This is the pivot of a ratchet pawl that is 8 mm thick, has a 6.2 mm hole and pushes with up to 2.7 kN. The pawl sits in a slot 9 mm wide, and the pin must be carried on both sides of it by 6 mm holes in cast metal. Taking the slot's middle as datum, the 6 mm hole ends in a shoulder 8 mm away on one side, and an M4 thread at least 7.5 mm long follows. On the other side the hole opens 9.5 mm from the middle, and nothing may stand out there. The pin goes in from that open side and must come out again with a screwdriver. A tool has two, so the yearly number is 6,000.

The load should go through a plain cylinder, with the thread doing no more than keeping it in place. The plain part is 5.95 mm in diameter and 17 mm long. It reaches from the shoulder to 0.5 mm below the open face, and so bears on both sides of the slot.

Shear is 2,700 / (2 x 27.8) = 49 MPa. Bending across the slot gives about 280 MPa, which 42CrMo4 takes without further hardening. The pin is turned from bar and blackened.

The M4 end is 7 mm long and stays inside its tapped hole. A relief 1.1 mm wide and 3 mm in diameter at its root lets the pin's shoulder seat squarely. The other end has a screwdriver slot, 1 mm wide and 1.5 mm deep, and a small chamfer.

CAD program (FreeCAD, mm):

```python
"""Pawl pin."""

import FreeCAD as App
import Part
from FreeCAD import Vector

PLAY = 0.05
PIN_D, PIN_THREAD = 6, (4, 7)
PAWL_PIN = ((PIN_D - PLAY, 17), PIN_THREAD, (3, 1.1), (1, 1.5))  # plain part, thread, relief, slot


def lathe(outline):
    """A solid of revolution about z, from (diameter, z)."""
    points = [Vector(d / 2, 0, z) for d, z in outline]
    profile = Part.Face(Part.makePolygon(points + points[:1]))
    return profile.revolve(Vector(0, 0, 0), Vector(0, 0, 1), 360)


def pin_outline(plain, thread, relief):
    """The shoulder is at z = 0, the thread beyond it."""
    (d, length), (screw, end), (neck, width) = plain, thread, relief
    return [
        (d - 0.8, -length),
        (d, 0.4 - length),
        (d, 0),
        (neck, 0),
        (neck, width),
        (screw, width),
        (screw, end - 0.5),
        (screw - 1, end),
    ]


def make_threaded_pin(plain, thread, relief, slot):
    pin = lathe([(0, -plain[1]), *pin_outline(plain, thread, relief), (0, thread[1])])
    driver_slot = Part.makeBox(2 * plain[0], *slot, Vector(-plain[0], -slot[0] / 2, -plain[1]))
    return pin.cut(driver_slot)


result = make_threaded_pin(*PAWL_PIN)
Part.show(result)
```
